This cover closes the gearbox of a cleaning robot's main brush and supports the far ends of its gears. 50,000 a year.

Put the origin on the output axis at the case's rim, x along the line of gears, z outward. The rim follows a belt round two circles, of inner radius 10.6 at x 0 and 12 at x 43.5. Two 2 mm steel pins, pressed into the case, end at z 2.1: the idler's at x 18.2 and the compound gear's at x 31.5. The gears' faces are at z -0.8 and -0.5. The nylon output gear has a 5 mm journal from z -0.8 to 1.7, turning at 1,200 rpm.

Screws of 2.2 mm go in at (18, ±14.2) and (58.5, 0). The wheel drive stands at z 6. A jammed brush gives 0.1 N m, on a pitch radius of 9.1 mm. Both mouldings scatter, yet the cover must go on without force.

Two pins and two round seats would fight each other as soon as the mouldings differ. So only the compound gear's pin has a round seat, 2.03 mm, and that pin places the cover. The idler's seat is a slot, 2.5 mm along the line of gears and 2.05 across it, with a lead-in.

The round seat is 0.03 mm wider than its 2 mm pin, so that the cover goes on without force. A press seat of 1.985 mm would be 0.015 mm smaller than the pin and would have to be forced over it. Nothing is lost without that grip: the three screws hold the cover down.

The slot lies that way because of the load. An idler is pushed sideways by both its neighbours: 2 x 0.1/0.0091 = 22 N, straight across the line. The close flanks take the cover's share of it, and the long way only has to absorb scatter.

The cover is moulded in acetal, so the nylon journal runs in it without a bush, in a 5.2 mm bore 2.4 long. The plate is 1.8 mm thick. It bulges over both pin ends, which reach beyond it, and stays at z 3.0, well clear of the wheel drive. Half a ring at the motor end enters the case.

CAD program (build123d, mm):

```python
"""Roller gear cover. Here z = 0 is the outside of the case's floor, 10.6 below its rim, and the line of gears is turned 33 degrees from x toward -y."""

from math import acos, atan2, cos, degrees, dist, radians, sin
from build123d import *

DRAFT = 0.6
PLAY = 0.2                                      # running clearance of moulded bores
LEAD_IN = 0.3
SMALL_BOSS = 5
SMALL_CLEAR = 2.5
PINION = 12
FIRST = (0.5, 36)
ROLLER_GEAR = (0.7, 26)
PLATE, GEAR_GAP, PIN, PIN_SEAT = 1.8, 0.5, 2, 2.03      # the seat slips over its pin, which is pressed into the case alone
PIN_SLOT = (2.5, 2.05)                          # takes up the scatter of the distance between two pins
PIN_FOOT = 0.7
ROLLER_PIN = 12
FACE = (3, 3, 4, 4.7)                           # face width in each layer
LAYER = [PLATE + GEAR_GAP * (k + 1) + sum(FACE[:k]) for k in range(4)]


def centres(stage, other=PINION):
    return stage[0] * (stage[1] + other) / 2


ROLLER_TILT = 33
ROLLER_CASE_DEPTH = 10.6
ROLLER_AXES = [0, centres(ROLLER_GEAR, ROLLER_GEAR[1]), centres(ROLLER_GEAR, ROLLER_GEAR[1]) + centres(ROLLER_GEAR)]
ROLLER_AXES.append(ROLLER_AXES[2] + centres(FIRST))     # output, idler, compound gear, motor
SQUARE = 5


def block(x0, x1, y0, y1, r=0):
    with BuildSketch() as s:
        with Locations(((x0 + x1) / 2, (y0 + y1) / 2)):
            RectangleRounded(abs(x1 - x0), abs(y1 - y0), r) if r else Rectangle(abs(x1 - x0), abs(y1 - y0))
    return s.sketch


def rounds(d, *places):
    with BuildSketch() as s:
        with Locations(*(places or [(0, 0)])):
            Circle(d / 2)
    return s.sketch


def oval(length, width, turn=0):
    with BuildSketch() as s:
        SlotOverall(length, width, rotation=turn)
    return s.sketch


def outline(*points):
    """A polygon; a third number rounds that corner."""
    area = sum(a[0] * b[1] - a[1] * b[0] for a, b in zip(points, points[1:] + points[:1]))
    with BuildSketch() as s:
        Polygon(*(p[:2] for p in (points if area > 0 else points[::-1])), align=None)
        for x, y, r in (p for p in points if any(p[2:])):
            fillet(s.vertices().sort_by_distance((x, y, 0))[0], r)
    return s.sketch


def polar(r, angle, about=(0, 0)):
    return about[0] + r * cos(radians(angle)), about[1] + r * sin(radians(angle))


def belt(*circles):
    """The outline of a belt round circles (x, y, r), given anticlockwise."""
    pairs = list(zip(circles, circles[1:] + circles[:1]))
    sides = [degrees(atan2(b[1] - a[1], b[0] - a[0]) - acos((a[2] - b[2]) / dist(a[:2], b[:2]))) for a, b in pairs]
    with BuildSketch() as s:
        with BuildLine():
            for (a, b), before, side in zip(pairs, sides[-1:] + sides, sides):
                CenterArc(a[:2], a[2], before, (side - before) % 360)
                Line(polar(a[2], side, a), polar(b[2], side, b))
        make_face()
    return s.sketch


def drafted(sketch, z0, z1, draft=DRAFT, corner=0):
    """The sketch at z0, drawn in by the draft on its way to z1, where its edge is rounded by corner."""
    solids = []
    for face in sketch.faces():
        face = face if face.normal_at().Z > 0 else -face
        way = (0, 0, abs(z1 - z0))
        solid = Solid.extrude_taper(face, way, draft) if draft else Solid.extrude(face, way)
        if corner:
            solid = solid.fillet(corner, solid.edges().group_by(Axis.Z)[-1])
        solids.append((solid if z1 > z0 else solid.mirror(Plane.XY)).moved(Pos(0, 0, z0)))
    return solids[0] if len(solids) == 1 else Compound(solids)


def pad(sketch, z0, z1, draft=DRAFT, at=(Location(),), corner=0):
    add([place * drafted(sketch, z0, z1, draft, corner) for place in at])


def pocket(sketch, z0, z1, draft=DRAFT, at=(Location(),), corner=0):
    add([place * drafted(sketch, z0, z1, draft, corner) for place in at], mode=Mode.SUBTRACT)


def turned(*profile):
    """A solid of revolution about Z from (r, z) points."""
    return Solid.revolve((Plane.XZ * outline(*profile)).face(), 360, Axis.Z)


def bore(d, z0, z1, *places, lean=0):
    """Round holes from z0 to z1, with a lead-in at z0; deep ones narrow by their lean."""
    way = 1 if z1 > z0 else -1
    hole = turned((0, z0), (d / 2 + LEAD_IN, z0), (d / 2, z0 + way * LEAD_IN), (d / 2 - lean * abs(z1 - z0), z1), (0, z1))
    add([hole.moved(Pos(*p)) for p in places or [(0, 0)]], mode=Mode.SUBTRACT)


def spot(place, x=0, y=0, z=0):
    return tuple(round(v, 3) for v in (place * Pos(x, y, z)).position)


def pin_bosses(root, tips, floor):
    """A boss from the plate's inner face at root to each tip (x, y, z), with a blind seat for its pin; a cover bulges over that seat."""
    for x, y, z in tips:
        pad(rounds(PIN + 2.5, (x, y)), root, z)
        if floor > root:
            pad(rounds(PIN + 2, (x, y)), root + 1, floor + 0.8)
        bore(PIN_SEAT, z, floor, (x, y))


def cover_plate(ends, screws, boss, clear, depth):
    """A flat cover with a lip that enters the tub at its motor end."""
    pad(belt(*[(x, y, r + 1.6) for x, y, r in ends]), depth, depth + PLATE)
    pad(rounds(boss + 0.6, *screws), depth, depth + PLATE)
    pocket(rounds(clear, *screws), depth, depth + PLATE, 0)
    (x, y, r), far = ends
    lip = drafted(rounds(2 * r - 0.2), depth, depth - 1.2, 0) - drafted(rounds(2 * r - 2.6), depth, depth - 1.2, 0)
    add(Pos(x, y) * Rot(0, 0, degrees(atan2(y - far[1], x - far[0]))) * (lip & drafted(block(0, r, -r, r), depth, depth - 1.2, 0)))


def on_train(along, across=0):
    return spot(Rot(0, 0, -ROLLER_TILT), along, across)[:2]


ROLLER_ENDS = (*on_train(ROLLER_AXES[3]), 12), (0, 0, 10.6)
ROLLER_SCREWS = [on_train(18, 14.2), on_train(18, -14.2), on_train(ROLLER_AXES[3] + 15)]

depth, idler_top, floor = ROLLER_CASE_DEPTH, LAYER[1] + FACE[2], PIN_FOOT + ROLLER_PIN + 0.1
with BuildPart() as part:
    cover_plate(ROLLER_ENDS, ROLLER_SCREWS, SMALL_BOSS, SMALL_CLEAR, depth)
    pin_bosses(depth, [(*on_train(ROLLER_AXES[2]), depth - 0.3)], floor)
    # the idler's seat is a slot along the train: its flanks carry the teeth's load, and the other pin places the cover
    idler = Pos(*on_train(ROLLER_AXES[1])) * Rot(0, 0, -ROLLER_TILT)
    pad(oval(PIN_SLOT[0] + 2.5, PIN_SLOT[1] + 2.5), depth, idler_top + 0.2, at=[idler])
    pad(oval(PIN_SLOT[0] + 2, PIN_SLOT[1] + 2), depth + 1, floor + 0.8, at=[idler])
    pocket(oval(*PIN_SLOT), idler_top, floor, 0, at=[idler])
    pocket(oval(*(size + 2 * LEAD_IN for size in PIN_SLOT)), idler_top + 0.2, idler_top + 0.3 + LEAD_IN, 45, at=[idler])
    pad(rounds(SQUARE + 3), depth, idler_top + 0.2)
    bore(SQUARE + PLAY, idler_top + 0.2, depth + PLATE)

result = part.part
```
